This is the left side member of a small robot's welded frame. Distances run forward along its centre line from the rear corner, where it meets the tail member at 90°.

- The front member joins at 415.8 mm and turns inward by 13.5°. Both neighbours take the outside width and height chosen here.
- Cross members meet its inner face at 107, 187 and 404 mm.
- A hoop's foot is screwed on from above with M5 at 103 and 191 mm. A floor box is screwed on from below with M4 at 47, 217, 297 and 377 mm. All these screws lie 1 mm outboard of the centre line.
- Room: a tyre 25 mm outboard of the centre line, and a wheel hub 22 mm below the frame's top face.
- Load: 42.5 N m of vertical bending when the full robot is lifted by its ends.
- Outdoor use with wet paint about; 200 a year.

The frame is welded, and screws must hold in a closed section from one side. I take S235 rectangular tube, 20 wide, 16 high, with a 1.5 mm wall, sawn, drilled and powder-coated after welding.

The height comes from the fasteners. A flush M5 rivet nut is 11.5 mm long, which leaves 3 mm to the far wall. Its holes are 7 mm, those for M4 are 6 mm, and each goes through one wall only.

At a 7 mm hole the section modulus is about 325 mm³, so 42.5 N m gives 131 MPa, against a yield stress of 235 MPa.

The ends are mitred at half of each corner's angle, 6.75° in front and 45° behind, so that equal outlines meet edge to edge.

CAD program (CadQuery, mm):

```python
"""Left tube. The origin is at the middle of its length and section; x runs to the rear, y inboard, z up. The rear corner is at x = 207.9."""

from math import radians, tan
import cadquery as cq

RIVET_NUT = {4: (6, 10), 5: (7, 11.5)}
TUBE_W, TUBE_H, TUBE_R = 20, 16, 2
TUBE_WALL = 1.5
FRAME_X, KINK_Y, TAIL_Y, TAPER = 188, -270, 157, 13.5
BELLY_SCREW_X, BELLY_SCREW_YS = 179, (-230, -150, -70, 100)
RAIL_X = 179
RAIL_SCREW_Y = 44
SIDES = (1, -1)

KINK_CORNER = (FRAME_X - TUBE_W / 2, KINK_Y + TUBE_W / 2 * tan(radians(TAPER / 2)))
TAIL_CORNER = (FRAME_X - TUBE_W / 2, TAIL_Y - TUBE_W / 2)
SIDE_MID = (KINK_CORNER[1] + TAIL_CORNER[1]) / 2

rail_holes = [(s * RAIL_SCREW_Y - SIDE_MID, TAIL_CORNER[0] - RAIL_X) for s in SIDES]
belly_holes = [(y - SIDE_MID, TAIL_CORNER[0] - BELLY_SCREW_X) for y in BELLY_SCREW_YS]

length = TAIL_CORNER[1] - KINK_CORNER[1]
start, end = TAPER / 2, -45

# plan view between the two mitres, wider than the tube
mitres = (
    cq.Workplane("XY")
    .polyline([
        (-length / 2 - TUBE_W * tan(radians(start)), -TUBE_W),
        (length / 2 - TUBE_W * tan(radians(end)), -TUBE_W),
        (length / 2 + TUBE_W * tan(radians(end)), TUBE_W),
        (-length / 2 + TUBE_W * tan(radians(start)), TUBE_W),
    ])
    .close()
    .extrude(TUBE_H, both=True)
)

bore = (
    cq.Workplane("YZ")
    .rect(TUBE_W - 2 * TUBE_WALL, TUBE_H - 2 * TUBE_WALL)
    .extrude(length / 2 + 2 * TUBE_W, both=True)
)

tube = (
    cq.Workplane("XY")
    .box(length + 2 * TUBE_W, TUBE_W, TUBE_H)
    .edges("|X")
    .fillet(TUBE_R)
    .cut(bore)
    .intersect(mitres)
)

# rivet nuts for the rails on top, for the belly below
tube = (
    tube.copyWorkplane(cq.Workplane("XY", origin=(0, 0, TUBE_H / 2)))
    .pushPoints(rail_holes)
    .circle(RIVET_NUT[5][0] / 2)
    .cutBlind(-(TUBE_WALL + 1))
    .copyWorkplane(cq.Workplane("XY", origin=(0, 0, -TUBE_H / 2)))
    .pushPoints(belly_holes)
    .circle(RIVET_NUT[4][0] / 2)
    .cutBlind(TUBE_WALL + 1)
)

result = tube
```
